The right one of two brackets in a small indoor robot, this piece fixes a gearmotor to a circuit board and carries one end of the battery; 500 a year. From the middle of its hole pattern on the board (x rearward, y outward, z up, mm), the 6 mm gearmotor lies along y at z = 4, its underside clip, 1.5 wide and 0.6 proud, stopping at y = -3.3, with the wheel from y = 6.2. The 1.6 mm board has 1.5 mm holes at x ±4.6, y ±2.8; 1.4 x 5 screws rise through (-4.6, -2.8) and (4.6, 2.8). The battery spans x -15 to 5, ends at y = 2.8 and rests at z = 8.3 on a 16 x 6 x 0.3 pad; a connector stands behind x = 5.75 from y = -7.1 to -1.1. The wheel lifts with 1.3 N at y = 8, and with 7.4 N on the left bracket, which has the same screws.

Cross bore, keyway and overhanging shelf point in different directions, so at 500 a year I print it in PA12 powder and need no tool.

The block is 8.1 mm wide and 8 mm high round a 6.2 mm bore, which leaves room for glue and, away from the ends, walls of 0.9 mm or more. A slot 1.8 mm wide in the underside takes the clip: it stops the motor endways and keys it against turning. A 1.5 mm hole on top lets glue in.

Two bosses, 4.8 mm high, have 1.15 mm pilot holes for the screws; pegs of 1.3 mm enter the other two board holes. Tipping about its inner edge, the left bracket pulls its outer screw with about 11 N; this one pulls less.

The battery lies mostly ahead of the motor, so a 1.2 mm shelf reaches forward over a gusset. Three lips, 1.8 mm high, stand 0.3 mm off the battery. The rear one sits at y = 0.5, beside the connector.

The model, in build123d:

```python
"""Motor holder."""

from build123d import *

FLATS = 34  # across the lower board, between the wheels
LOWER_TOP = 7
WHEEL_D = 22
AXLE_X = 6
AXLE_Z = WHEEL_D / 2
LEAD_IN = 0.3
ROOT_R = 0.3
MOTOR_D = 6
MOTOR_Y = 1.0
CAP_L = 0.8
CAN_L = 7.6
CLIP = (1.5, 2.4, 0.6)  # wide, long, proud: it joins motor and gearhead, and keys them in the holder
JOINT_Z = CAP_L + CAN_L
HOLDER_L = 11
HOLDER_Y = FLATS / 2 - HOLDER_L / 2
FLANGES = (6.1, 5.4)  # ahead of the axle, behind it
BLOCK_W = 8.1
HOLDER_H = 8
SHOULDER_R = 2
FLANGE_T = 2
AXLE_UP = AXLE_Z - LOWER_TOP
SEAT_D = MOTOR_D + 0.2  # with room for glue
GLUE_HOLE = 1.5
KEYWAY_W = CLIP[0] + 0.3
CLIP_STOP = MOTOR_Y + JOINT_Z - CLIP[1] / 2 - HOLDER_Y
FOOT_X = 4.6
FOOT_Y = 2.8
FOOT_D = 3  # boss for a screw from under the board
FOOT_H = 4.8
PILOT_D = 1.15
PILOT_L = 3.9
PEG_D = 1.3
PEG_L = 1.2
SHELF_W = 6.6  # each holder carries the cell on a shelf, between three lips
SHELF_T = 1.2
GUSSET = (1.6, 4)  # under the shelf: wide, high
LIP = (1, 2.4, 1.8)  # thick, wide, high
REAR_LIP_Y = 12  # beside the rear link
CELL_PLAY = 0.3  # to each lip
CELL_X = 1
CELL_W = 20
CELL_L = 27  # the pouch, at its full thickness
CELL_Y = 0.8
TAPE = (16, 6, 0.3)
CELL_RIGHT = CELL_Y + CELL_L / 2
ON_FLOOR = (Align.CENTER, Align.CENTER, Align.MIN)
HANGING = (Align.CENTER, Align.CENTER, Align.MAX)
FEET = [(-FOOT_X, -FOOT_Y), (FOOT_X, FOOT_Y)]  # of the right holder
PEGS = [(-FOOT_X, FOOT_Y), (FOOT_X, -FOOT_Y)]


def lip_section():
    """A lip whose face toward the cell is at x = 0, with a lead-in; it stands on z = 0 and reaches down halfway into the shelf."""
    thick, _, high = LIP
    with BuildSketch(Plane.XZ) as section:
        Polygon((0, -SHELF_T / 2), (thick, -SHELF_T / 2), (thick, high), (LEAD_IN, high), (0, high - 2 * LEAD_IN), align=None)
    return section.sketch


def above(z, x, y, angle=0):
    return Location((x, y, z), (0, 0, angle))


cell_end = CELL_RIGHT

inner, half = -HOLDER_L / 2, BLOCK_W / 2
front, rear = (CELL_X - AXLE_X + way * (CELL_W / 2 + CELL_PLAY) for way in (-1, 1))
stop, shelf_front = cell_end + CELL_PLAY - HOLDER_Y, CELL_X - AXLE_X - TAPE[0] / 2 - LEAD_IN
under, rear_y = HOLDER_H - SHELF_T, REAR_LIP_Y - HOLDER_Y
with BuildPart() as part:
    with BuildSketch(Plane.XZ) as section:
        Polygon((-FLANGES[0], 0), (FLANGES[1], 0), (FLANGES[1], FLANGE_T), (half, FLANGE_T), (half, HOLDER_H),
                (-half, HOLDER_H), (-half, FLANGE_T), (-FLANGES[0], FLANGE_T), align=None)
        fillet(section.vertices().group_by(Axis.Y)[-1], SHOULDER_R)
        fillet(section.vertices().group_by(Axis.Y)[1].sort_by(Axis.X)[1:3], ROOT_R)
    extrude(amount=HOLDER_L / 2, both=True)
    with Locations(*FEET):
        Cylinder(FOOT_D / 2, FOOT_H, align=ON_FLOOR)
    with BuildSketch(Plane.XY.offset(HOLDER_H)):  # shelf for the cell, with an arm to each lip
        with Locations((shelf_front, inner)):
            Rectangle(half - shelf_front, SHELF_W, align=Align.MIN)
        with Locations((front - LIP[0], inner)):
            Rectangle(-front, GUSSET[0], align=Align.MIN)
        with Locations((0, rear_y)):
            Rectangle(rear + LIP[0], LIP[1], align=(Align.MIN, Align.CENTER))
        with Locations((0, 0)):
            Rectangle(LIP[1], stop + LIP[0], align=(Align.CENTER, Align.MIN))
    extrude(amount=-SHELF_T)
    with BuildSketch(Plane.XZ.offset(-inner)):
        Polygon((front, under), (-half, under - GUSSET[1]), (0, under - GUSSET[1]), (0, under), align=None)
    extrude(amount=-GUSSET[0])
    for x, y, heading, wide in ((front, inner + GUSSET[0] / 2, 180, GUSSET[0]), (rear, rear_y, 0, LIP[1]), (0, stop, 90, LIP[1])):
        extrude(above(HOLDER_H, x, y, heading) * lip_section(), amount=wide / 2, both=True)
    with Locations(Location((0, 0, AXLE_UP), (-90, 0, 0))):
        Cylinder(SEAT_D / 2, 2 * HOLDER_L, mode=Mode.SUBTRACT)
    with Locations(Location((0, HOLDER_L / 2 - LEAD_IN, AXLE_UP), (-90, 0, 0))):
        Cone(SEAT_D / 2, SEAT_D / 2 + LEAD_IN / 2, LEAD_IN, align=ON_FLOOR, mode=Mode.SUBTRACT)
    with Locations((0, CLIP_STOP, 0)):  # keyway for the gearmotor's clip, which stops on its end
        Box(KEYWAY_W, HOLDER_L, AXLE_UP, align=(Align.CENTER, Align.MIN, Align.MIN), mode=Mode.SUBTRACT)
    with Locations((0, 0, HOLDER_H)):
        Cylinder(GLUE_HOLE / 2, HOLDER_H - AXLE_UP, align=HANGING, mode=Mode.SUBTRACT)
    with Locations(*FEET):  # blind pilot holes, with a lead-in
        Cylinder(PILOT_D / 2, PILOT_L, align=ON_FLOOR, mode=Mode.SUBTRACT)
        Cone(PILOT_D / 2 + LEAD_IN, PILOT_D / 2, LEAD_IN, align=ON_FLOOR, mode=Mode.SUBTRACT)
    with Locations(*PEGS):
        Cylinder(PEG_D / 2, PEG_L, align=HANGING)
    chamfer(part.edges().group_by(Axis.Z)[0], LEAD_IN)

result = part.part
```
